- Joins a chiller's cold supply line to its outlet, relief valve, thermometer and gauge; 1,500 a year.
- Datum: outlet axis at the rear seat; x right, y rearward, z up.
- Inlet: G3/8 hose fitting from below, seat (-9, -22, -75).
- Rear seats, y 0: outlet G3/8 at (0, 0); relief valve G1/2 at x 0, z -48.
- Front seats, y -40: thermometer G1/4 at (0, 0), its 3 mm probe ending 26 mm from the seat, in the leaving flow; gauge hose G1/4 at x -9, z -30.
- A carrier plate at x 18 takes weight and spanner torque: two M5 × 12 screws at y -32 and -8, z -24, through 2 mm of plate and 3 mm insulating spacers.
- A strainer above starts at z 43.
- Water or glycol, -15 to +35 °C, up to 8 bar, 6 L/min.

Five threaded ports and two fixing holes on four sides suit a solid block. I saw it from 40 mm square brass bar, 93 mm long, then drill and tap it. C360 cuts freely and bears water and glycol.

One 15.25 mm gallery rises from the inlet and ends blind below the top, so it needs no plug. The other ports are drilled in until they break into its side. At 6 L/min the gallery's flow is about 0.5 m/s.

The gallery lies 9 mm left of the outlet's axis. That leaves solid metal on the right for the two M5 holes, drilled 12 mm deep and threaded for 9. The screws enter by 12 - 5 = 7 mm.

The thermometer faces the outlet, so its probe ends inside the outlet's bore and reads what leaves. Pressure hardly matters here: the thinnest outer wall, from the relief valve's thread to the right face, is 4.5 mm.

The part in CadQuery (millimetres):

```python
"""Supply manifold."""

import cadquery as cq

X, Y, Z = cq.Vector(1, 0, 0), cq.Vector(0, 1, 0), cq.Vector(0, 0, 1)
SIDES = (-1, 1)
G14, G38, G12 = (13.16, 1.337), (16.66, 1.337), (20.96, 1.814)  # ISO 228; made up with anaerobic sealant
M5 = (5, 0.8)
CORES = {M5: 4.2, G14: 11.8, G38: 15.25, G12: 19}  # tap drills
TAPPED = {M5: 9, G14: 10, G38: 11, G12: 14}  # depth of each port's thread
DRILL_POINT, MOUTH = 0.3, 0.4  # of a drill's diameter; chamfer at a thread's mouth
PORT_X = 171
SUPPLY_Z = 527
RELIEF_Z = 479
WATER_X, GALLERY_Y = 162, 464
BLOCK_XS, BLOCK_Y, BLOCK = (-25, 15), 486, 40  # square bar about the ports' axis, and its rear face
MANIFOLD_ZS, GAUGE_PORT_Z, GALLERY_TOP, TAPPING_DEEP = (452, 545), 497, 533, 17
MANIFOLD_SCREWS = [(BLOCK_Y - BLOCK / 2 + s * 12, 503) for s in SIDES]


def passage(mouth, way, size, hole):
    """A port: the chamfer at its mouth, its thread, and the drilled hole that ends in the drill's point."""
    r, (d, depth) = size[0] / 2, hole
    profile = [
        (0, 0),
        (r + MOUTH, 0),
        (r, MOUTH),
        (r, TAPPED[size]),
        (d / 2, TAPPED[size]),
        (d / 2, depth),
        (0, depth + DRILL_POINT * d),
    ]
    tool = cq.Workplane("XZ").polyline(profile).close().revolve(360, (0, 0, 0), (0, 1, 0))
    return tool.val().moved(cq.Location(cq.Plane(origin=mouth, normal=way)))


GALLERY = cq.Vector(WATER_X - PORT_X, GALLERY_Y - BLOCK_Y, MANIFOLD_ZS[0] - SUPPLY_Z)
BLOCK_SCREW_HOLE = -X, M5, (CORES[M5], TAPPED[M5] + 3)
MANIFOLD_HOLES = [(GALLERY, Z, G38, (CORES[G38], GALLERY_TOP - MANIFOLD_ZS[0])),  # from the evaporator
                  (Z * (RELIEF_Z - SUPPLY_Z), -Y, G12, (CORES[G12], 25)),  # relief valve
                  (cq.Vector(), -Y, G38, (CORES[G38], 24)),  # supply port
                  (Y * -BLOCK, Y, G14, (CORES[G14], TAPPING_DEEP)),  # temperature sensor
                  (cq.Vector(GALLERY.x, -BLOCK, GAUGE_PORT_Z - SUPPLY_Z), Y, G14, (CORES[G14], TAPPING_DEEP)),  # gauge
                  *((cq.Vector(BLOCK_XS[1], y - BLOCK_Y, z - SUPPLY_Z), *BLOCK_SCREW_HOLE) for y, z in MANIFOLD_SCREWS)]

body = cq.Workplane("XY", origin=(BLOCK_XS[0], -BLOCK, MANIFOLD_ZS[0] - SUPPLY_Z)).box(
    BLOCK_XS[1] - BLOCK_XS[0], BLOCK, MANIFOLD_ZS[1] - MANIFOLD_ZS[0], centered=False
)
for port in MANIFOLD_HOLES:
    body = body.cut(passage(*port))

result = body
```
